One spring has to press both ends of a swinging roller carrier down evenly, from a single adjusting screw above its middle.

Datum: the middle of the carrier, at the floor of its two spring pockets. The pockets run from 69 to 81 mm on either side; each is 22.5 mm wide and 2 mm deep. Between them the carrier rises to about 7.5 mm under the screw and 11 mm at its rear edge, and it is 28 mm wide.

The screw has a flat 8 mm end with a tapered tip 5.5 mm long, 4 mm thick at its root. That flat end meets the unloaded spring 22 mm above the datum and can go down 6.5 mm from there. The load should start at zero and reach at least 100 N at the end of that travel. The spring must stay in place when the machine is opened and the load comes off. We make 3,000 machines a year.

An arched leaf does this in one piece: the screw presses its crown and the two ends share the load equally. It is cut from 1.5 mm spring steel strip, rolled to an arch, then hardened and tempered to 45 HRC.

With a span of 156 mm and a width of 28 mm at the middle, tapering to 21 mm, its rate is about 19 N/mm. Full travel gives 6.5 × 19 = 124 N. Beside the hole the stress is then 124 × 156/4 ÷ (23.5 × 1.5²/6) = about 550 MPa.

The shape is shown pressed 5 mm, with 15.5 mm of rise under the crown. The free arch is higher.

A 4.5 mm hole takes the screw's tip and locates the middle. The narrower ends lie in the pockets with about 1 mm of play, and slide outward there as the arch flattens.

CAD program (FreeCAD, mm):

```python
"""Leaf spring."""

import FreeCAD as App
import Part
from FreeCAD import Vector

SPRING_SPAN = 156
SPRING_RISE = 15.5
SPRING_THICK = 1.5
SPRING_WIDTH = 28
SPRING_END_WIDTH = 21
SPRING_HOLE = 4.5  # takes the screw's tip
SPRING_R = (SPRING_SPAN ** 2 / 4 + SPRING_RISE ** 2) / (2 * SPRING_RISE)

half, end, centre = SPRING_SPAN / 2, SPRING_END_WIDTH / 2, SPRING_RISE - SPRING_R

# the ends are cut square to the arc
tip_x = half * (SPRING_R + SPRING_THICK) / SPRING_R
tip_z = -centre * SPRING_THICK / SPRING_R

y = -SPRING_WIDTH
a, b = Vector(-half, y, 0), Vector(half, y, 0)
c, d = Vector(tip_x, y, tip_z), Vector(-tip_x, y, tip_z)
profile = Part.Wire([
    Part.Arc(a, Vector(0, y, SPRING_RISE), b).toShape(),
    Part.LineSegment(b, c).toShape(),
    Part.Arc(c, Vector(0, y, SPRING_RISE + SPRING_THICK), d).toShape(),
    Part.LineSegment(d, a).toShape(),
])
leaf = Part.Face(profile).extrude(Vector(0, 2 * SPRING_WIDTH, 0))

# widest at the hole
z = -1
a, b = Vector(-half - 1, -end, z), Vector(half + 1, -end, z)
c, d = Vector(half + 1, end, z), Vector(-half - 1, end, z)
profile = Part.Wire([
    Part.Arc(a, Vector(0, -SPRING_WIDTH / 2, z), b).toShape(),
    Part.LineSegment(b, c).toShape(),
    Part.Arc(c, Vector(0, SPRING_WIDTH / 2, z), d).toShape(),
    Part.LineSegment(d, a).toShape(),
])
outline = Part.Face(profile).extrude(Vector(0, 0, 2 * SPRING_RISE))
hole = Part.makeCylinder(SPRING_HOLE / 2, 2 * SPRING_RISE, Vector(0, 0, z))

result = leaf.common(outline).cut(hole)
Part.show(result)
```
